Background: the rear frame of a spraying drone is a cast channel, open toward the tail. A cover must keep spray and mud out of its level middle part.

Measured from the centre of the channel's mouth:
- The mouth is 57.2 mm high outside and 49.7 mm inside.
- It is level to 125 mm each side. Beyond that it flares into the arm forks, which must stay open. Its edge is flat to 133 mm each side, then rises toward the tail.
- Two bosses with M4 threads stand flush with the mouth, on the centreline, 90 mm to each side.
- There is 33 mm of depth behind the mouth. A load cell's 3 mm lead comes in through a 10 mm hole in the upper flange, 60 mm out, and runs toward the drone's right; the lead's M8 plug lies 124 mm out, 10 mm up and 17 mm in.

It carries no load beyond a washing hose and a knock from a hand. It sees sun, pesticide and 0 to 45 °C. We need 20,000 a year, and it must come off with one hand tool.

Nothing loads this cover, so it is a thin plate that locates itself. PC-ABS takes knocks, but the solvents in pesticide can crack it, first where the screw heads press. So the cover is made of UV-stabilised PA6-GF30, which also stands a knock from a hand. Injection moulding gives the plate, its lips and its end walls in one shot.

The plate is 266 × 57 × 2.5 mm. It just covers the level part of the channel and, when centred, stays 0.1 mm inside the casting's outer edge there, top and bottom. The play of its screws lets it tilt, which can bring it 0.2 mm past that edge, and up to 0.6 mm at the lower corners, where the casting's edge already rises. Steps that small do no harm. Its rim slopes at 10°.

Two lips, 228 mm long, 1.6 mm thick and 4 mm deep, reach into the mouth. Their outer faces are 49 mm apart, which leaves about 0.4 mm to each flange. They hold the plate roughly in place until the screws, with 0.25 mm of play, set its height, and they make a step that a water jet has to turn round. The gate sits on one of them, out of sight.

Two 4.5 mm holes, 90 mm each side of the middle, take M4 screws into the flush bosses, so tightening doesn't bow the plate.

Plate and lips alone would leave the space behind them open to the fork at each end, 33 mm deep and 50 mm high. So each end has a block of closed-cell EPDM foam just inside 125 mm. At 10 mm thick, 52 mm high and 35 mm deep, it is squeezed by 2 mm both ways. On its own, foam that deep and thin would fold over on its way in, so a moulded wall, 25 mm deep, stands at each end of the lips, and the block is glued to its outer face. The right wall has a slot for the load cell's plug, 14 mm wide and open toward the channel's floor. The block there has a hole slightly smaller than the plug, slit through to the edge that meets the floor, so that it slips over the plug and closes behind it. The blocks are pieces of their own, so the program below builds the cover without them.

Spray would also get in from above, through the lead's 10 mm hole in the upper flange. That hole is in the rear frame, so the frame's designer is asked for a rubber grommet there, for a wall of 4 mm, with a 3 mm bore and a slit to slip it over the lead.

The part in build123d (millimetres):

```python
"""Tail cover, moulded in UV-stabilised PA6-GF30. x points to the drone's right and y up; z = 0 is the plane of the channel's mouth, whose centre lies at y = -22, and z points away from the frame."""

from collections import namedtuple
from math import radians, tan
from build123d import *

CUT = Mode.SUBTRACT
SIDES = (1, -1)
DRAFT, LOW_DRAFT = 1.5, 0.6
CLEAR = {3: 3.4, 4: 4.5, 5: 5.5, 6: 6.6, 8: 9}  # ISO 273 medium
End = namedtuple("End", "name out face height rise sweep reach roll fold depth tall mid")
REAR = End("Rear", 1, 222, 452, 2.6, 43, 857, 7.5, 125, 36, 58, -22)
FRAME_FLANGE = 4.5
FRAME_WAIST = 125
TAIL_SCREWS, TAIL_T = (-90, 90), 2.5
END_WALL_X, END_WALL_T, END_WALL_DEEP = FRAME_WAIST - 11, 1.6, 25  # Foam blocks, 10 thick, are glued to their outer faces
PLUG_UP, PLUG_IN, PLUG_SLOT = 10, 17, 14  # The load cell's plug, from the middle of the mouth, and its slot


def lean(height, draft=DRAFT):
    """How far a drafted wall leans over that height."""
    return abs(height) * tan(radians(draft))


def slab(width, height, radius=0, spots=((0, 0),), inset=0):
    """Rectangles with round corners."""
    with BuildSketch() as sketch:
        with Locations(*spots):
            if radius:
                RectangleRounded(width - 2 * inset, height - 2 * inset, radius - inset)
            else:
                Rectangle(width - 2 * inset, height - 2 * inset)
    return sketch.sketch


def pad(sketch, start, end, draft=DRAFT, mode=Mode.ADD, on=Plane.XY):
    """Extrudes the sketch from one level to another; it narrows on the way."""
    for face in sketch.faces():
        prism = extrude(face, amount=abs(end - start), taper=draft, mode=Mode.PRIVATE).solid()
        add(on.offset(start).location * (prism if end > start else prism.mirror(Plane.XY)), mode=mode)


def post(d, start, end, spots=((0, 0),), draft=DRAFT, mode=Mode.ADD, on=Plane.XY):
    """Round bosses or cored holes, d across at the start."""
    places = [on.location * Location((x, y, start), (0 if end > start else 180, 0, 0)) for x, y in spots]
    stand = (Align.CENTER, Align.CENTER, Align.MIN)
    with Locations(*places):
        if draft:
            Cone(d / 2, d / 2 - lean(end - start, draft), abs(end - start), align=stand, mode=mode)
        else:
            Cylinder(d / 2, abs(end - start), align=stand, mode=mode)


mid = REAR.mid
with BuildPart() as part:
    pad(slab(2 * FRAME_WAIST + 16, REAR.tall - 1, 6, [(0, mid)]), 0, TAIL_T, 10)
    pad(slab(2 * END_WALL_X, 1.6, spots=[(0, mid + s * (REAR.tall / 2 - FRAME_FLANGE - 0.8)) for s in SIDES]), 0, -4)
    # End walls back the foam; the right one is open for the plug
    pad(slab(END_WALL_T, REAR.tall - 2 * FRAME_FLANGE - 2, spots=[(s * END_WALL_X, mid) for s in SIDES]), 0, -END_WALL_DEEP, LOW_DRAFT)
    pad(slab(6, PLUG_SLOT, spots=[(END_WALL_X, mid + PLUG_UP)]), -END_WALL_DEEP - 1, PLUG_SLOT / 2 - PLUG_IN, mode=CUT)
    post(CLEAR[4], 0, TAIL_T, [(x, mid) for x in TAIL_SCREWS], 0, CUT)

result = part.part
```
